An air tube and a sensor lead leave a printed tool holder through a window in its top. The gap round them must be shut, and the lines kept off the window's edges.

- Window: 7.5 mm long, 7 mm wide, in a top that is round across, with a radius of 10 mm. A ledge along the window's front, 1.5 mm deep, lies 3.9 mm below the crest. Nothing should stand above the top surface.
- Datum: the window's rear wall and its middle line. The soft tube, 2.5 mm across, passes 1.4 mm from the wall on the middle line. The lead, 1.3 mm across, passes 3 mm from the wall and 2.3 mm to one side.
- Both lines are already in place, with a connector on the lead, when this part goes on.
- It must come out again, pushed from below, when the finger is replaced.
- 20 a year, indoors.

Since the lines can't be threaded through, the part needs holes that are cut open to one edge, and it must be soft enough to hold by its own squeeze. A piece of 3 mm silicone sheet does this, laser-cut in one pass. On its ledge it ends 0.9 mm below the crest, and 0.27 mm below the top at the window's sides.

It measures 7.9 × 7.4 mm, 0.2 mm over the window on every side, so it stays in by friction and can be pushed out from below without glue to break.

Each line has a round hole, with a single cut from there to the rear edge. The cuts open to let the lines in, so the grommet slides over them from the front and is then pressed down. The tube's hole is 2.1 mm across and the lead's 1.1 mm; each grips its line lightly. Their far sides lie 2.85 and 3.85 mm from the edge, which puts them close to the lines' own places. Between them 1.1 mm of rubber remains, enough to keep the two apart.

Plain slots of the same widths, open to the edge, don't shut the window: behind the lead its slot stays open for 2.35 mm, up to the rear wall. The squeeze can't close it, since the 0.4 mm over the window's width and the 0.4 mm by which the tube overfills its own slot take at most 0.8 mm off the 1.1 mm. Behind the tube, the two corners of its slot stay open too, about 0.7 mm deep at the slot's flanks: a round tube can't fill them, and the squeeze takes at most 0.4 mm off the slot's 2.1 mm. A cut loses only what the laser burns away along a single line, about 0.15 mm. The two together lose 0.3 mm, less than the 0.4 mm of squeeze over the window's width, which therefore shuts them. Behind the tube's hole 0.75 mm of rubber remains, which moves the soft tube about 0.3 mm forward.

The part in CadQuery (millimetres):

```python
"""Grommet. Slips over tube and lead from the front, and is pushed out from below.

The origin is the middle of its rear edge, on the underside; X points to the rear and Z up. Unsqueezed, that edge lies 0.2 past the window's rear wall.
TUBE_X and LEAD_ARCH are the holder's own measures, in which the rear wall stands at x = -DISC_T.
"""

import cadquery as cq

DISC_T = 8.5
WINDOW_L, WINDOW_W = 7.5, 7
GROMMET_H = 3
GROMMET_TIGHT = 0.2
GROMMET_X = GROMMET_TIGHT - DISC_T
GROMMET_L, GROMMET_W = WINDOW_L + 2 * GROMMET_TIGHT, WINDOW_W + 2 * GROMMET_TIGHT
TUBE_HOLE, LEAD_HOLE = 2.1, 1.1
CUT_W = 0.15  # a single line of the laser; the squeeze shuts it
TUBE_D = 2.5
TUBE_X = -9.9
LEAD_D, LEAD_Y = 1.3, 2.3  # with a PUR jacket of 0.15: the thinnest lead that suits the plugs
LEAD_ARCH = [(-11.5, 18), (-11, 25), (-7.7, 34.7), (-3.5, 40.6), (2.9, 46.8), (11.2, 53.4), (21, 57.3), (31, 58)]  # x, z
GROMMET_HOLES = [(0, TUBE_HOLE, GROMMET_X - TUBE_X + TUBE_D / 2), (LEAD_Y, LEAD_HOLE, GROMMET_X - LEAD_ARCH[0][0] + LEAD_D / 2)]  # y, diameter, reach from the rear edge

grommet = cq.Workplane("XY").center(-GROMMET_L / 2, 0).rect(GROMMET_L, GROMMET_W).extrude(GROMMET_H)
for y, d, reach in GROMMET_HOLES:
    grommet = grommet.cut(cq.Workplane("XY").center(d / 2 - reach, y).circle(d / 2).extrude(GROMMET_H))
    # the cut from the hole to the rear edge
    grommet = grommet.cut(
        cq.Workplane("XY").center((d / 2 - reach) / 2, y).rect(reach - d / 2, CUT_W).extrude(GROMMET_H)
    )

result = grommet
```
